First pinion of a toy gearbox, pressed on the shaft of a small DC motor. It turns at 5,600 rpm under load, and the motor gives 1.5 mN m, or 6 mN m when stalled.

The shaft is 2 mm in diameter. Its last 3.2 mm has a flat, 0.5 mm from the axis, that ends in a shoulder. Take that shoulder as datum.

The mate is an acetal wheel with 30 teeth, module 0.5, 20°, profile shift −0.3 and 15.75 mm over its tips. It lies at 10.5 mm centres, from 0.5 to 2.9 mm beyond the shoulder, and its teeth are already thinned for backlash. The reduction must be 2.5 to 1. It runs dry and should be quiet. 40,000 a year.

A reduction of 2.5 on 30 teeth means 12 teeth. So few would be undercut at standard proportions: they need a shift of 1 − 12/17.1 = 0.30. I shift the profile out by 0.3, which also matches the wheel's −0.3 and keeps the centres at 10.5 mm. The root radius is 2.48 mm, which leaves 0.15 mm under the wheel's tips.

I mould it in nylon. Against an acetal wheel it runs quieter and wears less than acetal on acetal. Strength is no issue: at stall the tooth force is 6 / 3 = 2 N.

The bore is D-shaped and 0.06 mm tight in diameter, so the flat drives it and the press holds it. About 1.5 mm of material remains between bore and tooth roots. The pinion is 3.1 mm long, sits against the shoulder and covers the wheel's full face with a little to spare at both ends. It is gated on an end face, so no gate mark touches a flank.

The part in FreeCAD (millimetres):

```python
"""Pinion 12. The shaft's shoulder lies at z = -9.1, and the shaft's end points to -z."""

import math
import FreeCAD as App
import Part
from FreeCAD import Vector

GRIP = 0.06
MODULE, PRESSURE_ANGLE, BACKLASH = 1, 20, 0.16
CASE_HALF = 14.9
CAN_SHAFT_D = 2
CAN_FLAT = 0.5
FINE_MODULE, FINE_BACKLASH, FINE_SHIFT = 0.5, 0.1, {9: 0.5, 10: 0.5, 12: 0.3, 14: 0.3}  # the shift, by the pinion's teeth
PINION_ADDENDUM, WHEEL_ADDENDUM, FINE_DEDENDUM = 0.95, 1.05, 1.35  # long teeth: contact ratios of 1.4 and more
STAGE_1 = {40: (12, 30), 32: (14, 28)}  # teeth, by the unit's ratio
PINION_Z = (-12.2, -9.1)


def polar(radius, angle):
    return Vector(radius * math.cos(math.radians(angle)), radius * math.sin(math.radians(angle)), 0)


def tooth_outline(teeth, module=MODULE, shift=0.0, addendum=1.0, dedendum=1.25, backlash=BACKLASH):
    """The outline of an involute gear, with a tooth on +x."""
    angle, pitch_r = math.radians(PRESSURE_ANGLE), module * teeth / 2
    base, tip, root = pitch_r * math.cos(angle), pitch_r + module * (addendum + shift), pitch_r - module * (dedendum - shift)
    start = max(base, root)
    involute = lambda a: math.tan(a) - a
    half = lambda r: math.degrees((module * (math.pi / 2 + 2 * shift * math.tan(angle)) - backlash) / (2 * pitch_r) + involute(angle) - involute(math.acos(min(base / r, 1))))
    flank, step, edges = (start, 0.6 * start + 0.4 * tip, tip), 360 / teeth, []
    for k in range(teeth):
        up, down = ([polar(r, k * step + way * half(r)) for r in flank] for way in (-1, 1))
        foot_up, foot_down, foot_next = (polar(root, a) for a in (k * step - half(start), k * step + half(start), (k + 1) * step - half(start)))
        if start > root:
            edges.append(Part.makeLine(foot_up, up[0]))
        edges += [Part.Arc(*up).toShape(), Part.makeLine(up[-1], down[-1]), Part.Arc(*down[::-1]).toShape()]
        if start > root:
            edges.append(Part.makeLine(down[0], foot_down))
        edges.append(Part.makeLine(foot_down, foot_next))
    return Part.Wire(edges)


def d_section(diameter, flat, grow=0.0):
    """The section of a shaft with a flat so far from its axis, larger by grow."""
    radius, y = (diameter + grow) / 2, flat + grow / 2
    x = math.sqrt(radius ** 2 - y ** 2)
    left, right = Vector(-x, y, 0), Vector(x, y, 0)
    return Part.Face(Part.Wire([Part.Arc(left, Vector(0, -radius, 0), right).toShape(), Part.makeLine(right, left)]))


def fine_teeth(stage, wheel, level):
    """The face of a stage's pinion (0) or wheel (1) at that height. The pinion is shifted out; the wheel is shifted in, and thinned for the backlash."""
    way, addendum, backlash = (-1, WHEEL_ADDENDUM, FINE_BACKLASH) if wheel else (1, PINION_ADDENDUM, 0)
    outline = tooth_outline(stage[wheel], FINE_MODULE, way * FINE_SHIFT[stage[0]], addendum, FINE_DEDENDUM, backlash)
    return Part.Face(outline).translated(Vector(0, 0, level))


ratio = 40

low, high = PINION_Z
pinion = fine_teeth(STAGE_1[ratio], 0, low).extrude(Vector(0, 0, high - low))
shaft = d_section(CAN_SHAFT_D, CAN_FLAT, -GRIP).translated(Vector(0, 0, -CASE_HALF)).extrude(Vector(0, 0, CASE_HALF))

result = pinion.cut(shaft)
Part.show(result)
```
